This is the visible upper skin of a table's fixed centre panel, 310 × 780 mm, which has to hide the joints between a 254 × 700 mm inner board and the solid wood strips round it, 28 mm wide along the sides and 40 mm at the ends. The panel's ends are rounded at 12 mm radius where forearms rest, while each long edge faces a hinged leaf 1 mm away, and when that leaf is lifted 2° past level the two edges close on each other and must not chip this skin. An equal skin covers the underside; the surface sees plates, spills and wet cloths, and 2,000 are needed a year.

A thin skin is enough here, since the board below carries the load. I choose 0.5 mm oak veneer, pressed on oversize and routed together with the panel, so its edge always matches the wood below it.

The long edges decide the detail. A 0.8 mm chamfer along them passes right through the 0.5 mm veneer and 0.3 mm into the solid strip. When a leaf is lifted too far, solid wood meets solid wood and the veneer stays clear.

At the ends the rounding runs out through the veneer, so its upper face stops about 7 mm short of each end of the panel and leaves no upright edge to catch a cloth. Lacquer seals the surface after sanding.

The model, in FreeCAD:

```python
"""Centre veneer."""

import FreeCAD as App
import Part
from FreeCAD import Vector

TOP_L = 780  # along the hinges
CENTRE_W = 310
SEAM_EASE = 0.8  # goes through the veneer, so that a seam closes on solid oak
CORE_T = 25
VENEER_T = 0.5  # on both faces, so that a top stays flat
CROWN_R, CROWN_FLAT = 12, 4  # edge profile
TOP_T = CORE_T + 2 * VENEER_T


def centred_box(width, length, height):
    return Part.makeBox(width, length, height, Vector(-width / 2, -length / 2, -height / 2))


def edges_along(shape, axis):
    return [
        e
        for e in shape.Edges
        if isinstance(e.Curve, Part.Line) and abs(e.Curve.Direction.dot(axis)) > 0.999
    ]


def crowned(width, length):
    """A glued panel, routed to its outline: the rim is crowned and the edges at a seam are eased."""
    panel = centred_box(width, length, CROWN_FLAT + 2 * CROWN_R)
    panel = panel.makeFillet(CROWN_R, edges_along(panel, Vector(1, 0, 0)))
    panel = panel.common(centred_box(2 * TOP_L, 2 * TOP_L, TOP_T)).Solids[0]
    return panel.makeChamfer(SEAM_EASE, edges_along(panel, Vector(0, 1, 0)))


top = crowned(CENTRE_W, TOP_L)

sheet = top.translated(Vector(0, 0, -CORE_T / 2)).common(
    Part.makeBox(2 * TOP_L, 2 * TOP_L, VENEER_T, Vector(-TOP_L, -TOP_L, 0))
)

result = sheet
Part.show(result)
```
